A piano stool stands on three of these, so we need 9,000 a year. Each carries the centre post clear of the floor and spreads the footing. Heights are from the floor, distances from the post's axis.

The post is 94 mm across. Its pocket for the leg is 22.1 mm wide with 3 mm corners, runs from height 178 to 354 and has its floor at 41. Three 10 x 40 dowels at heights 200, 245 and 320 go half into the leg, with 1 mm of room at the end.

Under the foot go two glides, 16 mm across and 10 high, centred at 165 and 204. Each is held by a 3 x 20 screw through 3.5 mm of plastic.

The leg bends most with 825 N upwards on the outer glide alone. Stay within 240 of the axis and below height 370, where the seat comes down. The leg is in full view, in heated rooms.

The load wants depth in the leg's own plane, so a flat board does it: beech, 22 mm thick to fill the pocket, leaving 6 mm either side of a dowel. It is routed to an S-curve, with the grain laid from joint to foot so that no short grain crosses the bend.

The underside is an arch of 156 mm radius and the knee one of 215, which gives a band about 59 mm deep at the foot and 65 at the top of the knee. There, 825 N at a lever of 95 mm gives about 5 N/mm², which is little for beech. Above that the leg sweeps up into a root 176 mm tall.

The long edges are rounded 3 mm, which leaves a flat 16 mm wide under the foot, just the width of a glide. The inner end stays square against the pocket's floor. Glide pilots are 2.1 mm across and 17.5 deep, 1 mm beyond the screw's tip.

CAD program (CadQuery, mm):

```python
"""Leg, drawn on its side: x runs out from the post's axis, y up from the floor."""

import math

import cadquery as cq

glide_h = 10
glide_radii = (165, 204)  # from the column's axis
glide_web = 3.5
column_d = 94
leg_t = 22
leg_edge = 3
arch_r, arch_z = 156, 30
knee_r, knee_z, knee_angle = 215, 38, 53.5
waist_r, neck_len, neck_lean, head_r = 90, 47, 10, 52
root_from, root_to, root_blend = 178, 354, 10
joint_r = 41
dowel_d = 10
dowel_len = 40
dowel_room = 1
dowel_heights = (200, 245, 320)
glide_screw = dict(d=3, length=20, clear=3.2, pilot=2.1)
pilot_room = 1  # under the tip


def pilot_depth(screw, through):
    return screw["length"] - through + pilot_room


def polar(center, radius, angle):
    a = math.radians(angle)
    return (center[0] + radius * math.cos(a), center[1] + radius * math.sin(a))


knee = (0, knee_z)
waist = polar(knee, knee_r + waist_r, knee_angle)
neck_start = polar(waist, waist_r, 180 + neck_lean)
neck_end = polar(neck_start, neck_len, 90 + neck_lean)
head = polar(neck_end, head_r, 180 + neck_lean)

leg = (
    cq.Workplane("XY")
    .lineTo(*polar(knee, knee_r, -15))
    .threePointArc(polar(knee, knee_r, (knee_angle - 15) / 2), polar(knee, knee_r, knee_angle))
    .threePointArc(polar(waist, waist_r, 180 + (knee_angle + neck_lean) / 2), neck_start)
    .lineTo(*neck_end)
    .threePointArc(polar(head, head_r, (neck_lean + 90) / 2), polar(head, head_r, 90))
    .close()
    .extrude(leg_t / 2, both=True)
)
arch = cq.Workplane("XY", origin=(0, arch_z, 0)).circle(arch_r).extrude(leg_t, both=True)
root = cq.Workplane("XY", origin=(0, root_from, 0)).box(
    column_d, leg_t, leg_t, centered=(False, False, True)
)
bounds = cq.Workplane("XY", origin=(joint_r, glide_h, 0)).box(
    knee_r, root_to - glide_h, 2 * leg_t, centered=(False, False, True)
)
leg = leg.cut(arch).union(root).intersect(bounds)

leg = (
    leg.edges("|Z")
    .filter(lambda e: column_d / 2 <= e.Center().x <= column_d / 2 + root_blend)
    .fillet(root_blend)
)
leg = leg.faces("|Z").edges("not <X").fillet(leg_edge)

dowel_holes = (
    cq.Workplane("YZ", origin=(joint_r, 0, 0))
    .pushPoints([(z, 0) for z in dowel_heights])
    .circle(dowel_d / 2)
    .extrude(dowel_len / 2 + dowel_room)
)
glide_pilots = (
    cq.Workplane("XZ", origin=(0, glide_h, 0))
    .pushPoints([(r, 0) for r in glide_radii])
    .circle(glide_screw["pilot"] / 2)
    .extrude(-pilot_depth(glide_screw, glide_web))
)

result = leg.cut(dowel_holes).cut(glide_pilots)
```
